Ice cream freezes to the wall of a 96 mm stainless barrel and has to be scraped off continuously at 166 rpm. Five blades do this in each machine, so 1,000 are needed a year, and they wear. Each sits on a flat steel bar, 3 mm thick and 12 wide, that stands between two turns of an auger with about 73 mm clear between them along its axis; the auger climbs 76 mm a turn. The bar's leading edge is 12 mm from the wall, measured along the blade's direction, which meets the wall at 45°. The blade must follow the wall as it wears, must not score it, and should come off by hand for washing once the beater is out. The attendant shouldn't be able to fit it wrongly. It works in food below freezing.

Edge speed is only π x 0.096 x 166 / 60 = 0.83 m/s, and the wall must outlast the blade, so acetal suits: it is tough in the cold, fit for food and softer than steel.

The blade is 20 mm wide, 8 thick and 67 long. Its square ends span about 25° of the auger's turn, whose climb takes 76 x 25 / 360 = 5.3 mm of the 73, which leaves about 0.7 mm of play between the auger's turns. Both faces taper over the last 9 mm to a central edge, so the section is symmetrical and works either way round.

A slot 4 mm wide and 8 deep in the back slips over the 3 mm bar. The spare millimetre lets the blade rock, and since its edge leads, the drag of the mix presses it to the wall. It needs no screw or spring: wall and auger keep it on the bar.

It is sawn from bevelled strip, and only the slot is milled, which keeps a wearing part cheap.

The part in build123d (millimetres):

```python
"""Scraper blade. Rocks on its 3 mm bar by about 2 either way at the edge, and works either way round; wall and flight keep it on."""

from build123d import *

BLADE = (20, 8, 67)
BLADE_EDGE = 9
BLADE_SLOT = (8, 4)


def blade_section():
    wide, half = BLADE[0], BLADE[1] / 2
    return [(-wide, -half), (-BLADE_EDGE, -half), (0, 0), (-BLADE_EDGE, half), (-wide, half)]


with BuildPart() as blade:
    with BuildSketch():
        Polygon(*blade_section(), align=None)
        with Locations((-BLADE[0], 0)):
            Rectangle(2 * BLADE_SLOT[0], BLADE_SLOT[1], mode=Mode.SUBTRACT)
    extrude(amount=BLADE[2] / 2, both=True)

result = blade.part
```
